- Supports the thin skins (0.8 mm ASA) along most of a drone's tail panel. There is a port and a starboard panel; 80 a year.
- Datum: the panel's leading edge at the apex. Constant symmetric section, 190 mm chord, 17 thick.
- Neighbours along the panel: a servo bay's filler ends at 120 mm, the outer end piece begins at 560.
- A spar tube, 8 mm across, lies 26 mm behind the leading edge on the mid-plane. The flap's hinge beam begins at 123 mm.
- Three thin servo wires run the whole length, about 70 mm behind the leading edge.
- Load: 45 N on the panel.
- Both faces see sun, as the panel slopes. At 80 °C the skins are strained by 0.54 %.
- Mass matters here, far behind the wing.

Since low sun reaches the underside too, neither skin may span a wide gap. I space the webs 16.5 mm apart, which leaves pockets 12.5 mm wide. Even with nothing behind it, a 0.8 mm skin buckles over that width only at 1.5 %, almost three times its strain.

So the pockets can be open below. They stop at a level roof 4.5 mm above the mid-plane, which leaves 2.2 to 3.1 mm of foam glued to the upper skin. Their ends are rounded to 6.2 mm for a 12 mm cutter.

Rigid foam, routed, is light and needs no mould. The middle lane runs right through for the servo's wires, and an 8.2 mm groove lets the core drop over its spar. As pockets and ties are symmetric about the core's middle, one shape serves both panels.

The model, in CadQuery:

```python
"""Tail core. The origin lies on the leading edge at the middle of the core's length, 340 mm along the panel from the apex; z = 0 is the mid-plane."""

import cadquery as cq

BOND = 0.1
ROOT_THICK = 55
WEDGE = 68
EDGE_THICK = 1.8
SKIN = 0.8
SPIGOT = 12
CORE_WEB = 4
CORE_CORNER = 6.2
CORE_BAYS = 3
TAIL_WEBS = (32, 48.5, 65, 81.5, 98, 114.5)
TAIL_ROOF = 4.5
FLAP_CHORD = 55
HINGE_GAP = 1.8
HINGE_SPAR = 10
TAIL_CHORD = 190
TAIL_THICK = 17
TAIL_WEDGE = 13.6
TAIL_SKIN_U = (30, 570)
TAIL_CORE_START = 120
TAIL_SPAR_Y, TAIL_SPAR_D = 26, 8

TAIL_HINGE_Y = TAIL_CHORD - FLAP_CHORD
FLAP_SLOPE = (TAIL_WEDGE - EDGE_THICK) / (2 * WEDGE)


def tail_line():
    """The upper side of a symmetric section, parallel where the servo cover lies."""
    half, start = TAIL_THICK / 2, TAIL_CHORD - WEDGE
    return [(0, 0), (0, 0.6 * half), (14, half), (36, half), (56, half), (76, half), (94, half), (103, half),
            (start - 9, TAIL_WEDGE / 2 + 9 * FLAP_SLOPE), (start, TAIL_WEDGE / 2), (TAIL_CHORD, EDGE_THICK / 2)]


def inward(line, depth):
    """The control points moved square to the surface, toward the inside of the section."""
    normals = [cq.Vector(b[1] - a[1], a[0] - b[0], 0).normalized() for a, b in zip(line, line[1:])]
    moves = [(p + q) * (1 / (1 + p.dot(q))) for p, q in zip([normals[0], *normals], [*normals, normals[-1]])]
    return [(y + depth * m.x, z + depth * m.y) for (y, z), m in zip(line, moves)]


RIB_INSET = SKIN + BOND
PAST = 2 * CORE_CORNER
SPAR_FRONT = -HINGE_GAP - HINGE_SPAR
TAIL_RIB_END = TAIL_HINGE_Y + SPAR_FRONT

half = (TAIL_SKIN_U[1] - SPIGOT + 2 - TAIL_CORE_START) / 2 - BOND
reach = half + PAST

# The section, its straight shortened to end at the hinge spar
upper = inward(tail_line(), RIB_INSET)
(y0, z0), (y1, z1) = upper[-2:]
upper[-1] = (TAIL_RIB_END, z0 + (z1 - z0) * (TAIL_RIB_END - y0) / (y1 - y0))
lower = [(y, -z) for y, z in upper]

blank = (
    cq.Workplane("YZ", origin=(-half, 0, 0))
    .moveTo(*upper[0])
    .bezier(upper[0:4])
    .lineTo(*upper[6])
    .bezier(upper[6:10])
    .lineTo(*upper[10])
    .lineTo(*lower[10])
    .lineTo(*lower[9])
    .bezier(lower[9:5:-1])
    .lineTo(*lower[3])
    .bezier(lower[3::-1])
    .close()
    .extrude(2 * half)
)

# The pockets have level roofs; the middle one runs through for the servo's lead
pitch = 2 * (half - CORE_WEB / 2) / CORE_BAYS
width = TAIL_WEBS[1] - TAIL_WEBS[0] - CORE_WEB
rows = [(a + b) / 2 for a, b in zip(TAIL_WEBS, TAIL_WEBS[1:])]
middle = rows.pop(2)
centres = [((k - (CORE_BAYS - 1) / 2) * pitch, y) for k in range(CORE_BAYS) for y in rows]

pockets = (
    cq.Workplane("XY", origin=(0, 0, TAIL_ROOF))
    .pushPoints(centres)
    .rect(pitch - CORE_WEB, width)
    .extrude(-ROOT_THICK)
    .edges("|Z")
    .fillet(CORE_CORNER)
)
channel = (
    cq.Workplane("XY", origin=(0, middle, TAIL_ROOF))
    .rect(2 * reach, width)
    .extrude(-ROOT_THICK)
)

# The spar's groove, open below
groove_d = TAIL_SPAR_D + 2 * BOND
groove = (
    cq.Workplane("YZ", origin=(-reach, TAIL_SPAR_Y, -ROOT_THICK / 2))
    .slot2D(ROOT_THICK + groove_d, groove_d, 90)
    .extrude(2 * reach)
)

result = blank.cut(pockets).cut(channel).cut(groove)
```
